Forty times a year we need the piece that joins two servos in a small robot's upper arm. The datum is the shoulder's roll axis, which lies along y; z points up. The upper servo hangs down to z = -38.5, is 32 mm wide in x over its two flanges, each 4 mm thick, and 24 mm between them, and has M2 holes at x = ±13.5, z = -30.5 in its faces at y = ±16. On each of these faces a raised middle, 20 mm wide and 2 mm high, runs down to z = -32.

The lower servo's top face is at z = -41.5. It has M2 holes at x = ±13.5 and y = 6.5, 22.5 and 30.5; the last two pairs also hold the arm's cover, from above. Its raised middle, 20 mm wide and 2 mm high, runs back to y = 32. Leads pass down beside the upper servo, between its flanges, at x = ±14, y = -11.5 to -2.8. The cover leaves x = ±18.9 and y = -18.5 to 38.9, with its rear corners bevelled by 6.6 mm; above z = -36.6 it leaves only y = ±18.5. A stalled shoulder puts in 1.5 N m about y.

Between the two servos there are only 3 mm, so the link is a 2.8 mm plate with an opening for the lower servo's raised middle. Lugs 2.3 mm thick rise from it and grip the upper servo's faces.

At stall the lugs' screws, 27 mm apart, share 1.5 / 0.027 = 56 N over two pairs, 28 N each. Side walls join the two lugs into a ring, because lugs standing alone would bend. Sintered PA12 makes plate, lugs and walls in one piece, where folded sheet would need several bends inside a few millimetres.

All its own screws are countersunk, as the cover and the upper servo lie right against them. Two 4.3 x 15 mm windows pass the leads, and four plain holes let the cover's screws through to the lower servo.

CAD program (build123d, mm):

```python
"""Arm link. Stands the roll servo on the yaw servo."""

import math
from collections import namedtuple
from build123d import *

Ear = namedtuple("Ear", "u v r")  # a circle that an outline wraps; (u, v) is a corner and (u, v, r) a rounded one
Servo = namedtuple("Servo", "width core nose tail side horn pcd holes")
PLAY = 0.2  # between a printed piece and what it lies against
LUG = 2.3  # printed lug under a countersunk screw
M2_FREE = 2.4
M2_SUNK = 4.5
LIGHT = Servo(width=32, core=24, nose=11.5, tail=38.5, side=13.5, horn=22, pcd=16, holes=4)
FLANGE = 16
SPAN = 20.5
CROWN_W, CROWN_END = 20, 32
ROWS = (6.5, 14.5, 22.5, 30.5)  # flange holes, from the axis
END_ROW = 36
UPPER_ARM = 78
FRAME_HALF = FLANGE + LUG
X, Y, Z = Vector(1, 0, 0), Vector(0, 1, 0), Vector(0, 0, 1)
CUT = Mode.SUBTRACT


def sin(degrees):
    return math.sin(math.radians(degrees))


def both(lo, hi):
    """A span and its mirror image."""
    return [(lo, hi), (-hi, -lo)]


def flipped(points):
    return [Ear(-p.u, p.v, p.r) if isinstance(p, Ear) else (-p[0], *p[1:]) for p in points]


def whole(half):
    """A symmetric outline from its right half."""
    return [*half, *flipped(half)[::-1]]


def pairs(points):
    return [*points, *flipped(points)]


def rectangle(u0, u1, v0, v1, r=0):
    return [(u0, v0, r), (u1, v0, r), (u1, v1, r), (u0, v1, r)]


def anticlockwise(points):
    area = sum(a[0] * b[1] - b[0] * a[1] for a, b in zip(points, [*points[1:], points[0]]))
    return list(points) if area >= 0 else list(points[::-1])


def outline(points):
    """A face of lines and tangent arcs, through corners, rounded corners and ears."""
    points, circles = anticlockwise(points), []
    for before, p, after in zip([points[-1], *points], points, [*points[1:], points[0]]):
        centre, r = Vector(p[0], p[1]), p[2] if len(p) > 2 else 0
        if r and not isinstance(p, Ear):
            a, b = ((Vector(q[0], q[1]) - centre).normalized() for q in (before, after))
            centre, r = centre + (a + b).normalized() * (r / sin(a.get_angle(b) / 2)), math.copysign(r, b.cross(a).Z)
        circles.append((centre, r))
    lines = []
    for (c1, r1), (c2, r2) in zip(circles, [*circles[1:], circles[0]]):
        way, lean = (c2 - c1).normalized(), max(-1, min(1, (r1 - r2) / (c2 - c1).length))
        out = way * lean + way.cross(Z) * math.sqrt(1 - lean ** 2)
        lines.append((c1 + out * r1, c2 + out * r2, Z.cross(out)))
    edges = []
    for (a, b, way), (c, _, _) in zip(lines, [*lines[1:], lines[0]]):
        if (b - a).length > 1e-5:
            edges.append(Edge.make_line(a, b))
        if (c - b).length > 1e-5:
            edges.append(Edge.make_tangent_arc(b, way, c))
    return Face(Wire(edges))


def across(axis, at):
    """The sketch plane at that place and the way its axis points. Across x a sketch is (y, z), across y (x, z), across z (x, y)."""
    plane, way = {"x": (Plane.YZ, X), "y": (Plane.XZ, Y), "z": (Plane.XY, Z)}[axis] if isinstance(axis, str) else (axis, axis.z_dir)
    return plane.offset(at * way.dot(plane.z_dir)), way


def pad(axis, lo, hi, *outlines, mode=Mode.ADD):
    """Extrudes outlines from lo to hi along an axis."""
    plane, way = across(axis, lo)
    extrude([plane * outline(points) for points in outlines], amount=hi - lo, dir=way, mode=mode)


def pocket(axis, lo, hi, *outlines):
    pad(axis, lo, hi, *outlines, mode=CUT)


def boss(axis, lo, hi, d, centres=((0, 0),), mode=Mode.ADD):
    plane, way = across(axis, lo)
    extrude([plane * Face(Wire.make_circle(d / 2, Plane((u, v, 0)))) for u, v in centres], amount=hi - lo, dir=way, mode=mode)


def bore(axis, lo, hi, d, centres=((0, 0),)):
    boss(axis, lo, hi, d, centres, CUT)


def countersink(axis, face, to, centres, deeper=0, d=M2_FREE):
    """Holes for countersunk M2 screws, from a face to the depth at to."""
    plane, way = across(axis, face)
    r = M2_SUNK / 2 + deeper
    cones = [Solid.make_cone(r, 0.5, r - 0.5, Plane(plane.from_local_coords((u, v, 0)), z_dir=way * (to - face))) for u, v in centres]
    add(cones, mode=CUT)
    bore(axis, min(face, to), max(face, to), d, centres)


ARM_SERVO_Z = SPAN - UPPER_ARM
ARM_LINK_Z = (ARM_SERVO_Z + FLANGE, ARM_SERVO_Z + FLANGE + 2.8)
ARM_LINK_SCREWS = pairs([(LIGHT.side, ROWS[0])])
ARM_LUG_SCREWS = pairs([(LIGHT.side, -ROWS[3])])
SLEEVE_SCREWS = [(LIGHT.side, ROWS[2]), (LIGHT.side, ROWS[3])]

(low, top), w, c = ARM_LINK_Z, LIGHT.width / 2 + 0.5, CROWN_W / 2 + PLAY
with BuildPart() as link:
    pad("z", low, top, whole([(w, -FRAME_HALF), (w, END_ROW - 2.5), (w - 2.5, END_ROW)]))
    for lo, hi in both(w - PLAY, FRAME_HALF):  # walls that tie the two lugs together
        pad("x", lo, hi, rectangle(-FRAME_HALF + 0.3, FRAME_HALF - 0.3, low, -ROWS[3] - 1))
    pocket("z", low, top, *[rectangle(u, u + 4.3, -12, 3, 1) for u in (12, -16.3)])  # cable ways
    for lo, hi in both(FLANGE, FRAME_HALF):
        pad("y", lo, hi, whole([(w, top), (w, -ROWS[3] + 3.2, 2), (c, -ROWS[3] + 3.2, 2), (c, -CROWN_END - PLAY)]))
    pocket("z", low, top, [Ear(0, 0, c), (c, CROWN_END + PLAY, 2), (-c, CROWN_END + PLAY, 2)])
    countersink("z", top, low, ARM_LINK_SCREWS)
    bore("z", low, top, M2_FREE, pairs(SLEEVE_SCREWS))
    for k in (1, -1):
        countersink("y", k * FRAME_HALF, k * FLANGE, ARM_LUG_SCREWS)

result = link.part
```
